Buried in the rubber back of a cable connector, this part spreads the pull of a steel strap eye over the rubber. Quantity: 100,000 a year.

Take the pull axis as datum:
- The strap is 10 mm wide. Its two feet turn inward and lie flat against this part's inner face, from 9 to 16 mm either side of the axis. Beyond 16 mm the strap curves away outward.
- This part goes in sideways, along the strap's 10 mm width, after the strap is bent. A spot weld then joins each foot to it.
- The rubber back is round, 51 mm across, and must cover the part on all sides.
- Pull 2,224 N along the axis; twist 14 N m about it. It must not yield.
- The rubber is moulded round the part and should hold even if its bond weakens.
- Damp and submerged service.

The most area that the round back can cover is a disc, so the plate starts as one 46 mm across, with 2.5 mm of rubber outside it. Two flats 32 mm apart let it slide between the strap's heels and bear on the straight part of each foot.

Four 7 mm holes let the rubber run through and key the plate if the bond fails. They leave 1,187 mm², so the full pull puts 1.9 MPa on the rubber.

The ends overhang the feet by 18 mm. In 2 mm strip that gives about 1.9 × 18² / 2 / 0.67 = 460 MPa, averaged over the width. Three-quarter-hard 301 yields at 930, and a flat part needs no ductility for bending. The spot welds soften the strip under the feet, 14 mm of its 32 mm width. If the other 18 mm took all the bending, it would see 460 × 32 / 18 = 820 MPa, still below yield.

A compound die pierces and blanks it in one stroke, and tumbling takes off the burrs. The corners are rounded by 3 mm so that they do not cut the rubber.

CAD program (OpenSCAD, mm):

```openscad
// Anchor plate. It closes the eye, and spreads its pull and twist over the whole back of the housing.

$fn = 96;

PLATE_X = -26;
PLATE_T = 2;
PLATE_D = 46;
PLATE_ROUND = 3;
KEY_D = 7;  // holes that the rubber passes through
KEY_PITCH = [15, 25];
EYE_T = 2.5;
EYE_X = -47.5;
EYE_CROWN = 16.5;
EYE_SPLAY = 35;
EYE_R = 5;
FOOT_X = PLATE_X + PLATE_T + EYE_T / 2;
HEEL_Y = EYE_CROWN / 2 + (FOOT_X - EYE_X) * tan(EYE_SPLAY);
PLATE_Y = HEEL_Y - EYE_R * tan((90 + EYE_SPLAY) / 2);

module blank() {
    offset(r = PLATE_ROUND)
        intersection() {
            circle(d = PLATE_D - 2 * PLATE_ROUND);
            square([2 * (PLATE_Y - PLATE_ROUND), 2 * PLATE_D], center = true);
        }
}

module plate() {
    translate([PLATE_X, 0, 0])
        rotate([90, 0, 90])
            linear_extrude(PLATE_T)
                difference() {
                    blank();
                    for (x = [-1, 1], y = [-1, 1])
                        translate([x * KEY_PITCH[0] / 2, y * KEY_PITCH[1] / 2])
                            circle(d = KEY_D);
                }
}

plate();
```
